Halfway up a robot's lift column, one part ties together column, guide rods, lead screw and motor. Datum: column front face at its foot, x rearward, mm.

The column is 130 wide with 3 mm walls and 16 mm front facets; its sides have M5 holes at x 35, z 181. Its front is open at z 178.5 to 201.5, y ±38.5. Two 12 mm rods pass at (42, ±38). The screw, at (37, 0), ends in a 608 bearing (22 x 7) from z 169 up, with a pulley above. The motor hangs at x -27: 30 pilot, M3 on a 31 square. Both pulleys are 28 across; the 6 mm belt needs 0.5 of adjustment.

Carriages come to z 168 below and 204 above. Cables pass behind x 53, within y ±38; a cable chain is fixed there with M3 at y 27, z 178. The slide's plate runs up and down behind x 72. The upper limit switch's lead, 2 mm thick, comes down at (11, 28). A jammed slide pushes the screw up with 800 N. Rain in front. 200 a year.

Rods, screw and motor must keep their distances, so all are located in one block of 6061-T6, milled from both sides. It fills z 169 to 199, between the carriages, and two M5 screws hold it in the column.

The rods pass through close 12 mm bores, which steady them halfway. The bearing is pressed in from below against a 7 mm thick shoulder, which takes the 800 N of a jammed slide.

The block reaches out through the column's front as a ledge, 20 mm deep, under which the motor hangs. A pocket 40 mm wide runs from motor to screw and houses the belt; its walls keep rain out, and a 2 mm lid closes the ledge. The column's opening leaves a gap of 0.5 mm round ledge and lid, through which rain would still reach the pocket; a bead of sealant must close it all round once the lid is on. The motor's holes are 1 mm oversize, which gives the belt its 0.5 mm each way.

The rear is notched for the cables. A small tapped hole in the ledge's flank lets a probe feel the belt.

The model, in CadQuery:

```python
"""Lift gearcase."""

import math
import cadquery as cq

PITCH = {3: 0.5, 4: 0.7, 5: 0.8, 6: 1.0, 8: 1.25}
TAP_DRILL = {3: 2.5, 4: 3.3, 5: 4.2, 6: 5.0, 8: 6.8}
TIGHT = 0.02
WORM_BEARING = (8, 12.5, 22, 7)  # 608
SMALL_SEAT = WORM_BEARING[2] - TIGHT / 2
NEMA_HOLES = 31
COLUMN = (80, 65, 372)
COLUMN_FACET = 16
COLUMN_T = 3
MID_Z = 169
MID_H = 30
BLOCK_BACK = 71
COLUMN_SCREW = (35, 181)
ROD_D = 12
ROD_X = 42
ROD_Y = 38
SCREW_X = 37
LIFT_MOTOR_X, LEDGE_X, LEDGE_Y, LEDGE_H, LEDGE_FLOOR, LEDGE_SCREW_Y = -27, -52, (28, 38), 20, 4, 26
LEDGE_Z = MID_Z + MID_H - LEDGE_H
LIMIT_X = 11
CHANNEL_X = 53
CHANNEL_Y = 38
TRACK_R = 27
TRACK_Z = 186
RODS = [(ROD_X, -ROD_Y), (ROD_X, ROD_Y)]
TRACK_SCREW = -8
LEDGE_SLANT = (LEDGE_Y[1] - LEDGE_Y[0]) / -LEDGE_X
BELT_PEEP = (-10, 10 * LEDGE_SLANT - LEDGE_Y[1], LEDGE_Z + LEDGE_H / 2)  # a plugged hole, to feel the belt's tension


def facing(body, origin, normal=(0, 0, 1)):
    """The body with a workplane at a point; holes go down against the normal."""
    return body.copyWorkplane(cq.Workplane(cq.Plane(origin, None, normal))).pushPoints([(0, 0)])


def tapped(body, origin, normal, size, depth):
    """Blind threads, drilled three pitches deeper."""
    return facing(body, origin, normal).cboreHole(TAP_DRILL[size], size, depth, depth + 3 * PITCH[size])


def lift_block(z0, z1):
    """Fills the column, with a notch for the cables at the back."""
    half, front = COLUMN[1] - COLUMN_T, COLUMN_T
    side = [
        (CHANNEL_X, CHANNEL_Y),
        (BLOCK_BACK, CHANNEL_Y),
        (BLOCK_BACK, half),
        (front + COLUMN_FACET, half),
        (front + 6, half - COLUMN_FACET + 6),
        (front + 6, LEDGE_Y[1]),
        (0, LEDGE_Y[1]),
        (LEDGE_X, LEDGE_Y[0]),
    ]
    points = side + [(x, -y) for x, y in reversed(side)]
    body = cq.Workplane("XY", origin=(0, 0, z0)).polyline(points).close().extrude(z1 - z0)
    for x, y, r in [
        (BLOCK_BACK, half, 2),
        (LEDGE_X, LEDGE_Y[0], 4),
        (front + 6, LEDGE_Y[1], 5.5),
        (CHANNEL_X, CHANNEL_Y, 6),
    ]:
        body = (
            body.edges("|Z")
            .filter(lambda e: math.dist((e.Center().x, abs(e.Center().y)), (x, y)) < 1e-3)
            .fillet(r)
        )
    for s in (-1, 1):
        body = tapped(body, (COLUMN_SCREW[0], s * half, COLUMN_SCREW[1]), (0, s, 0), 5, 11)
    return body


top, floor = MID_Z + MID_H, LEDGE_Z + LEDGE_FLOOR
case = lift_block(MID_Z, top)

below_ledge = cq.Workplane("XY", origin=(LEDGE_X, -COLUMN[1], MID_Z)).box(
    COLUMN_T - LEDGE_X, 2 * COLUMN[1], LEDGE_Z - MID_Z, centered=False
)
belt_pocket = (
    cq.Workplane("XY", origin=(LIFT_MOTOR_X - 20, -20, floor))
    .box(BLOCK_BACK + 10 - (LIFT_MOTOR_X - 20), 40, top - floor, centered=False)
    .edges("|Z")
    .fillet(6)
)
case = case.cut(below_ledge).cut(belt_pocket)

# rods and screw bearing, with lead-in chamfers
for x, y in RODS:
    case = facing(case, (x, y, MID_Z), (0, 0, -1)).cskHole(ROD_D, ROD_D + 1, 90, MID_H)
case = facing(case, (SCREW_X, 0, top)).hole(17, MID_H)
case = facing(case, (SCREW_X, 0, MID_Z), (0, 0, -1)).cskHole(SMALL_SEAT, SMALL_SEAT + 1, 90, WORM_BEARING[3])

case = facing(case, (LIMIT_X, 28, top)).hole(6, MID_H)  # lead of the upper limit switch
case = facing(case, (LIFT_MOTOR_X, 0, floor)).hole(31, LEDGE_FLOOR)  # the motor slides 0.5 each way to tension the belt
case = (
    case.copyWorkplane(cq.Workplane("XY", origin=(LIFT_MOTOR_X, 0, floor)))
    .rarray(NEMA_HOLES, NEMA_HOLES, 2, 2)
    .hole(4, LEDGE_FLOOR)
)
for y in (-LEDGE_SCREW_Y, LEDGE_SCREW_Y):
    case = tapped(case, (LIFT_MOTOR_X, y, top), (0, 0, 1), 3, 8)
case = tapped(case, (CHANNEL_X, TRACK_R, TRACK_Z + TRACK_SCREW), (1, 0, 0), 3, 8)
case = facing(case, BELT_PEEP, (-LEDGE_SLANT, -1, 0)).cboreHole(TAP_DRILL[3], 3, 8, 19)

result = case
```
